Between a robot's base and its shoulder reducer goes a ring that also takes the motor from below. Datum: the base's top face, on the shoulder axis.

- Base: 100 mm bore, twelve M6 threads on a 147 mm circle from 0°; the top is 164 mm wide.
- Reducer's fixed gear ring: Ø85, seated at z 17, twelve M4 threads on Ø77 from 15°, screwed from below.
- Motor flange: Ø92, its face at z 3, with a Ø64 spigot upward and four M5 screws on Ø82 at 30, 150, 210 and 330°.

The arm sweeps round at z 16; inside Ø111 there is room up to z 24, where the heads of the reducer's output screws go round. Grease fills the middle. Peak torque is 137 N m and the arm's weight tilts the ring with 90 N m. Motor and gear must share one axis closely. Yearly need: 300.

Gear and motor must be coaxial, so both seats should come from one chucking. That makes this a turned part: 6061-T6 from a sawn disc, drilled on the mill.

The rim is Ø162 × 14 mm, 2 mm under the sweeping arm. M6 heads are sunk 6.5 mm, below its surface, and 7.5 mm of metal stays under them. Peak torque loads each screw with only 137 / 0.0735 / 12 = 155 N sideways.

A spigot 4 mm deep centres the ring in the base. Inside it, a Ø94 room takes the motor flange. The web between the two seats is 14 mm: M4 heads sink 4.5 mm into it from below, and the M5 threads run 9.5 mm deep without breaking into the grease.

A Ø94 boss rises to z 20 and grips the gear's Ø85 over 3 mm. It stays 4 mm under the turning screw heads at z 24.

The part in CadQuery (millimetres):

```python
"""Shoulder ring."""

import math
import cadquery as cq

FIT = 0.03
LEAD_IN = 0.5
PITCH = {3: 0.5, 4: 0.7, 5: 0.8, 6: 1.0, 8: 1.25}
CORE = {3: 2.5, 4: 3.3, 5: 4.2, 6: 5.0, 8: 6.8}
CLEAR = {3: 3.4, 4: 4.5, 5: 5.5, 6: 6.6, 8: 9.0}
CBORE = {3: 6, 4: 8, 5: 9.5, 6: 11, 8: 14}
TAP_DEPTH = {3: 7.5, 4: 9.5, 5: 9.5, 6: 10, 8: 15.5}
DRILL_POINT = 140
BASE_BORE = 100
SHOULDER = dict(spline_d=85, spline_circle=77, m=4, mouth=64)
UNIT_SCREWS = 12
UNIT_START = 15
SPLINE_SEAT = 3
WEB_T = 14
FLANGE_CIRCLE = 82
RING_D, RING_T, RING_CIRCLE, RING_SCREWS, RING_SUNK = 162, 14, 147, 12, 6.5
RING_BOSS_D, RING_SPIGOT, RING_FLOOR, FLANGE_ROOM = 94, 4, 3, 94
RING_SEAT = RING_FLOOR + WEB_T
MOUTH_LEAD = 1


def circle(d, count, start=0):
    return [(d / 2 * math.cos(a), d / 2 * math.sin(a)) for a in (math.radians(start + 360 * k / count) for k in range(count))]


def section(*points):
    """A half section (radius, z), to be revolved about z."""
    return cq.Workplane("XZ").polyline(points).close()


def drilled_depth(m, depth):
    return depth + 2 * PITCH[m]


def point_length(d):
    return d / 2 / math.tan(math.radians(DRILL_POINT / 2))


def tapped_hole(m):
    depth = TAP_DEPTH[m]
    r, end = CORE[m] / 2, drilled_depth(m, depth)
    profile = section((0, 0), (m / 2, 0), (m / 2, -depth), (r, -depth), (r, -end), (0, -end - point_length(CORE[m])))
    return profile.revolve(360, (0, 0), (0, 1)).val()


RING_HOLES = circle(RING_CIRCLE, RING_SCREWS)
FLANGE_HOLES = circle(FLANGE_CIRCLE, 2, 30) + circle(FLANGE_CIRCLE, 2, 150)
SPLINE_HOLES = circle(SHOULDER["spline_circle"], UNIT_SCREWS, UNIT_START)

on_top = cq.Workplane("XY", origin=(0, 0, RING_T))
beneath = cq.Workplane(cq.Plane(origin=(0, 0, RING_FLOOR), xDir=(1, 0, 0), normal=(0, 0, -1)))

c, spigot, seat, mouth, top = LEAD_IN, (BASE_BORE - FIT) / 2, SHOULDER["spline_d"] / 2, SHOULDER["mouth"] / 2, RING_SEAT + SPLINE_SEAT
ring = section(
    (mouth + MOUTH_LEAD, RING_FLOOR), (FLANGE_ROOM / 2, RING_FLOOR), (FLANGE_ROOM / 2, -RING_SPIGOT),
    (spigot - c, -RING_SPIGOT), (spigot, c - RING_SPIGOT), (spigot, 0),
    (RING_D / 2, 0), (RING_D / 2, RING_T - c), (RING_D / 2 - c, RING_T), (RING_BOSS_D / 2, RING_T), (RING_BOSS_D / 2, top),
    (seat + c, top), (seat, top - c), (seat, RING_SEAT), (mouth, RING_SEAT), (mouth, RING_FLOOR + MOUTH_LEAD),
).revolve(360, (0, 0), (0, 1))

ring = ring.copyWorkplane(on_top).pushPoints(RING_HOLES).cboreHole(CLEAR[6], CBORE[6], RING_SUNK, RING_T)

m = SHOULDER["m"]
ring = ring.copyWorkplane(beneath).pushPoints(SPLINE_HOLES).cboreHole(CLEAR[m], CBORE[m], m + 0.5, WEB_T)

tapped = tapped_hole(5)
ring = ring.copyWorkplane(beneath).pushPoints(FLANGE_HOLES).cutEach(lambda loc: tapped.moved(loc), True)

result = ring
```
